This cover keeps rain off the electronics of a drone's loudspeaker unit and carries its horn. Datum: aircraft centreline, x aft, z above ground, in mm.

- The chassis floor is 50 wide, its top at z 93.5. Side cheeks stand 22.3 to 25 from the centreline, from x -118.5 aft, up to z 110.
- The driver's axis passes (-63.5, 120.3), leaning 49° forward from vertical. Measured down it from there: the 36 mm driver's face, with a 13 mm throat, at 3.0; the chassis back plate at 14. A 1 mm sealing ring on that face must be squeezed to 0.8.
- 1.7 mm screws come through the plate 21.2 upslope of the axis, and 4 upslope at 20.8 to either side.
- The 26.6 mm round horn duct stands 5 upslope of the axis. The horn weighs 20 g; landings reach 5 g.
- A 16 × 32 finned block shows at z 115, centred on x -91.
- The front, through (-123.7, 104), leans back 12° and holds a 43 × 17 window.
- A microphone listens at x -110.5, 9.6 left.

Make 4,000 yearly.

Most of what this cover must meet lies along the driver's axis: the throat, the horn's seat and the three screws. I therefore let the mould open along that axis, 49° from vertical. The openings for window, fins and microphone are cut along the same direction, so they need no slides.

PC-ABS at 1.3 mm is enough, as the horn's 20 g makes only 1 N in a 5 g landing.

Inside, a collar round the 13 mm throat ends 2.2 mm below the sloping face. The driver's face lies at 3.0, so the ring between them is squeezed to 0.8. Outside, a 1.1 mm high rim centres the duct with 0.3 mm of room all round for adhesive.

Three bosses reach the back plate and are tied to the wall, with 1.4 mm pilot holes for the screws. The lower sides are cut away where the chassis cheeks stand.

The part in CadQuery (millimetres):

```python
"""Payload cover."""

from math import copysign, cos, radians, sin, tan
import cadquery as cq

WALL = 1.3  # shells
FINE_PILOT = 1.4
DECK_Z, DECK_T, BASE_HALF_W, BASE_ROOF = 92, 1.5, 25, 115
FACE_AT, FACE_LEAN = (-123.7, 0, 104), 12
DISC_AT, DISC_SLOPE, DISC_DEPTH, THROAT_UP, THROAT_R = (-63.5, 0, 120.3), 49, 14, 5, 13.3
DISC_SCREWS = [(0, 21.2), (20.8, 4), (-20.8, 4)]
THROAT_D = 13
COLLAR_DEPTH = 2.2
CHEEK_FRONT, CHEEK_TOP = -118.5, 110
GRILLE = (-99, -83, -16, 16)
WINDOW = (21.5, 8.5)
MICROPHONE = (-110.5, -9.6)
Z = cq.Vector(0, 0, 1)
TOP_VIEW = cq.Plane.named("XY")
SIDE_VIEW = cq.Plane.named("XZ")  # x and z; its heights run toward -y
DISC = cq.Plane(DISC_AT, (0, -1, 0), (-sin(radians(DISC_SLOPE)), 0, cos(radians(DISC_SLOPE))))
FACE = cq.Plane(FACE_AT, (0, -1, 0), (-cos(radians(FACE_LEAN)), 0, sin(radians(FACE_LEAN))))


def raised(plane, height):
    """The plane moved along its normal."""
    return cq.Plane(plane.toWorldCoords((0, 0, height)), plane.xDir, plane.zDir)


def outline(points, plane):
    """A closed sketch through corners (u, v, blend); each corner is blended over that length."""
    at = [cq.Vector(u, v, 0) for u, v, _ in points]
    corners = []
    for k, p in enumerate(at):
        back, on = at[k - 1] - p, at[(k + 1) % len(at)] - p
        corners.append([p + way.normalized() * min(points[k][2], 0.46 * way.Length) for way in (back, on)])
    sketch = cq.Workplane(plane).moveTo(corners[0][0].x, corners[0][0].y)
    for k, (_, end) in enumerate(corners):
        if points[k][2]:
            sketch = sketch.bezier([(at[k].x, at[k].y), (end.x, end.y)], includeCurrent=True)
        following = corners[(k + 1) % len(corners)][0]
        sketch = sketch.lineTo(following.x, following.y)
    return sketch.wire()


def inset(points, depth):
    """The same corners, moved inward by depth."""
    at = [cq.Vector(u, v, 0) for u, v, _ in points]
    turn = copysign(1, sum(a.cross(b).z for a, b in zip(at, at[1:] + at[:1])))
    moved = []
    for k, p in enumerate(at):
        a, b = (p - at[k - 1]).normalized(), (at[(k + 1) % len(at)] - p).normalized()
        q = p + Z.cross(a + b) * (turn * depth / (1 + a.dot(b)))
        blend = points[k][2]
        moved.append((q.x, q.y, blend and max(blend - turn * depth * a.cross(b).z / (1 + a.dot(b)), 0.3)))
    return moved


def oblong(u0, u1, v0, v1, blend=0):
    return [(u0, v0, blend), (u1, v0, blend), (u1, v1, blend), (u0, v1, blend)]


def loft(*sketches):
    return cq.Workplane(obj=cq.Solid.makeLoft([sketch.val() for sketch in sketches], True))


def prism(points, start, end, draft=0, plane=TOP_VIEW):
    """The sketch extruded from one height to another; it narrows by the draft on its way."""
    first = outline(points, raised(plane, start))
    if not draft:
        return first.extrude(end - start)
    return loft(first, outline(inset(points, abs(end - start) * tan(radians(draft))), raised(plane, end)))


def block(x0, x1, y0, y1, z0, z1, plane=TOP_VIEW):
    return prism(oblong(x0, x1, y0, y1), z0, z1, plane=plane)


def rod(at, way, d, length, draft):
    """A round boss or hole from a point; it narrows by the draft on its way."""
    return cq.Workplane(obj=cq.Solid.makeCone(d / 2, d / 2 - length * tan(radians(draft)), length, at, way))


def crossing(plane, z):
    """The x at which a sloping plane passes the height z."""
    return plane.origin.x - (z - plane.origin.z) * plane.zDir.z / plane.zDir.x


def round_topped(radius, lowest, plane):
    """The payload's outline seen along the driver's axis."""
    return (
        cq.Workplane(plane)
        .moveTo(-radius, 0)
        .lineTo(-radius, lowest)
        .lineTo(radius, lowest)
        .lineTo(radius, 0)
        .threePointArc((0, radius), (-radius, 0))
        .wire()
    )


def behind_disc(depth):
    return block(-80, 80, -150, 80, -depth, -depth - 80, DISC)


def payload_body(wall=0):
    """The cover's body, or the room in it: a low box that sweeps up into the driver's disc."""
    top = DISC.toWorldCoords((0, 40, 0))
    profile = [(crossing(FACE, 80), 80, 0), (crossing(FACE, BASE_ROOF), BASE_ROOF, 3), (crossing(DISC, BASE_ROOF), BASE_ROOF, 9), (top.x, top.z, 0),
               (10, top.z, 0), (10, 80, 0)]
    slope, radius = tan(radians(0.7)), BASE_HALF_W - wall
    sides = loft(*[round_topped(radius - slope * (depth + DISC_DEPTH), -90, raised(DISC, depth)) for depth in (-DISC_DEPTH - 8, 50)])

    def on_rim(edge):
        middle = edge.positionAt(0.5)
        return (
            DISC.toLocalCoords(middle).z > -1.1 * wall - 0.5
            and middle.z > DECK_Z + 4
            and (abs(middle.y) > 20 or middle.z > 130)
            and abs(abs(edge.tangentAt(0.5).dot(DISC.zDir)) - 1) > 0.01
        )

    return (
        prism(inset(profile, wall), -30, 30, plane=SIDE_VIEW)
        .intersect(sides, clean=False)
        .cut(behind_disc(DISC_DEPTH + 2 * wall), clean=False)
        .cut(block(-150, 0, -40, 40, 60, DECK_Z + DECK_T - 2 * wall), clean=False)
        .edges()
        .filter(on_rim)
        .fillet(3.2 - wall)
        .clean()
    )


def cheek_notch():
    return prism([(CHEEK_FRONT - 0.3, 80, 0), (CHEEK_FRONT - 0.1, CHEEK_TOP + 0.1, 4), (-40, CHEEK_TOP + 0.1, 0), (-40, 80, 0)], 22.2, 60, plane=SIDE_VIEW)


def drawn_window(plane, corners, wall):
    """An opening through a wall that is cut along the mould's pull."""
    pull = DISC.zDir * (1 / DISC.zDir.dot(plane.zDir))
    return loft(*[outline(inset(corners, -0.04 * k), cq.Plane(plane.origin + pull * k, plane.xDir, plane.zDir))
                  for k in (-wall - 0.3, 1)])


throat = cq.Plane(DISC.toWorldCoords((0, THROAT_UP, 0)), DISC.xDir, DISC.zDir)
bosses = [DISC.toWorldCoords((u, v, -DISC_DEPTH)) for u, v in DISC_SCREWS]


def cover_openings():
    return [drawn_window(FACE, oblong(1.2 - WINDOW[0], WINDOW[0] - 1.2, 1.2 - WINDOW[1], WINDOW[1] - 1.2, 1.5), WALL),
            drawn_window(raised(TOP_VIEW, BASE_ROOF), oblong(GRILLE[0] - 1.7, GRILLE[1] + 0.2, GRILLE[2] - 0.3, GRILLE[3] + 0.3, 0.6), WALL),
            rod(throat.origin, DISC.zDir, 2 * THROAT_R + 0.6, 10, -12),
            rod(raised(DISC, -COLLAR_DEPTH - 0.5).origin, DISC.zDir, THROAT_D, 4, -2),
            rod(cq.Vector(*MICROPHONE, BASE_ROOF - WALL) - DISC.zDir, DISC.zDir, 1.2, 4.5, -1)]


# A profile (radius, height, blend) revolved about the throat's axis
flange = outline(
    [(0, -0.5, 0), (THROAT_R + 3.8, -0.5, 0), (THROAT_R + 2.8, 1.1, 0.8), (0, 1.1, 0)],
    cq.Plane(throat.origin, throat.xDir, throat.yDir * -1),
).revolve(360, (0, 0, 0), (0, 1, 0))

part = (
    payload_body()
    .union(flange, clean=False)
    .cut(payload_body(WALL), clean=False)
    .cut(cheek_notch(), clean=False)
    .cut(cheek_notch().mirror("XZ"), clean=False)
)

mid_wall = payload_body(WALL / 2)
funnel = rod(raised(throat, -WALL + 0.05).origin, DISC.zDir, 2 * THROAT_R + 3, 10, -12).intersect(mid_wall)
collar = rod(raised(DISC, -COLLAR_DEPTH).origin, DISC.zDir, THROAT_D + 6, 1.5, -10)
part = part.union(funnel, clean=False).union(collar, clean=False)

for at in bosses:
    tie = cq.Plane(at, at - raised(DISC, -DISC_DEPTH).origin, DISC.zDir)
    boss = prism(oblong(-1.9, 6, -1.9, 1.9, 1.6), 0, DISC_DEPTH + 1, -0.6, tie).intersect(mid_wall)
    part = part.union(boss, clean=False)

for opening in [*cover_openings(), *[rod(at, DISC.zDir, FINE_PILOT, 7, 0.55) for at in bosses]]:
    part = part.cut(opening, clean=False)

result = part
```
